Serving tongs hang on the leg of a tableware stand, and this part holds them there.

- The leg is a vertical round rod, 4.0 mm in diameter. The part goes on from the rod's end and stays fixed.
- The tongs are a U of 2.6 mm wire, about 35 g with their fittings. The bow's radius is 19.5 mm to the wire's centre. They hang bow upwards, with one arm in front of the leg and one behind.
- A user lifts them off with one hand, without looking closely. They must not slide off while the stand is carried or tilted 15 degrees.
- Reach no more than 20 mm out from the leg's axis.
- It is in plain view on ornamental silver-coloured ware, and gets wet with vinegar.
- Yearly need: 1,500.

With only about 0.35 N to hold, shape matters more than strength. The part is a phosphor bronze investment casting, soldered to the leg and silvered with it. Casting gives the collar, arm and ornament in one piece.

The collar is a rounded bead 7.8 mm across, drilled 4.1 mm after casting so that solder can fill the gap. From it a 3.8 mm thick arm runs outward and turns up through a 4.5 mm radius. The bow lies at the start of that bend, 4.2 mm from the leg's axis.

The upright tip ends in a ball 17.5 mm above the collar's middle, so the wire must rise 15.6 mm to come free. A tilt does not do that. Between the tip's widest ring and the leg there is 4.2 mm, enough for the 2.6 mm wire to pass. The tip reaches 11.2 mm from the leg's axis.

Four turned-looking rings and a small ball under the arm are ornament. The round collar has no key, so a jig sets its direction.

The part in OpenSCAD (millimetres):

```openscad
// Hook.

$fn = 96;

SOLDER = 0.1;  // play on diameter in every soldered socket
ROD_D = 4.0;
HOOK_BEAD_R = 3.9;
HOOK_BEAD_H = 4.6;
HOOK_ARM_R = 1.9;
CRADLE_X = 4.2;
CRADLE_R = 4.5;
HOOK_H = 15.4;
HOOK_BALL_R = 2.1;
HOOK_RINGS = [[6.2, 2.3, 0.5], [7.7, 2.5, 0.8], [9.4, 2.4, 0.8], [13.3, 2.2, 0.45]];  // height, outer radius, section radius
HOOK_SCROLL = [-3.3, 0, -3.1];
HOOK_SCROLL_R = 2.3;
drilled = true;

tip_x = -CRADLE_X - CRADLE_R;
eps = 0.01;

module arm() {
    rotate([0, -90, 0])
        cylinder(r = HOOK_ARM_R, h = CRADLE_X + eps);
    translate([-CRADLE_X, 0, CRADLE_R])
        rotate([90, 0, 0])
            rotate(180)
                rotate_extrude(angle = 90)
                    translate([CRADLE_R, 0])
                        circle(r = HOOK_ARM_R);
    translate([tip_x, 0, CRADLE_R - eps])
        cylinder(r = HOOK_ARM_R, h = HOOK_H - CRADLE_R + eps);
}

// the collar round the handle's leg
module collar() {
    r = HOOK_BEAD_H / 2;
    rotate_extrude()
        polygon(concat(
            [[0, -r]],
            [for (a = [-90 : 3.75 : 90]) [HOOK_BEAD_R - r + r * cos(a), r * sin(a)]],
            [[0, r]]
        ));
}

module ring(outer, r) {
    rotate_extrude()
        translate([outer - r, 0])
            circle(r = r);
}

module hook() {
    difference() {
        union() {
            arm();
            collar();
            translate(HOOK_SCROLL)
                sphere(r = HOOK_SCROLL_R);
            translate([tip_x, 0, HOOK_H])
                sphere(r = HOOK_BALL_R);
            for (p = HOOK_RINGS)
                translate([tip_x, 0, p[0]])
                    ring(p[1], p[2]);
        }
        if (drilled)
            cylinder(d = ROD_D + SOLDER, h = 2 * HOOK_H, center = true);
    }
}

hook();
```
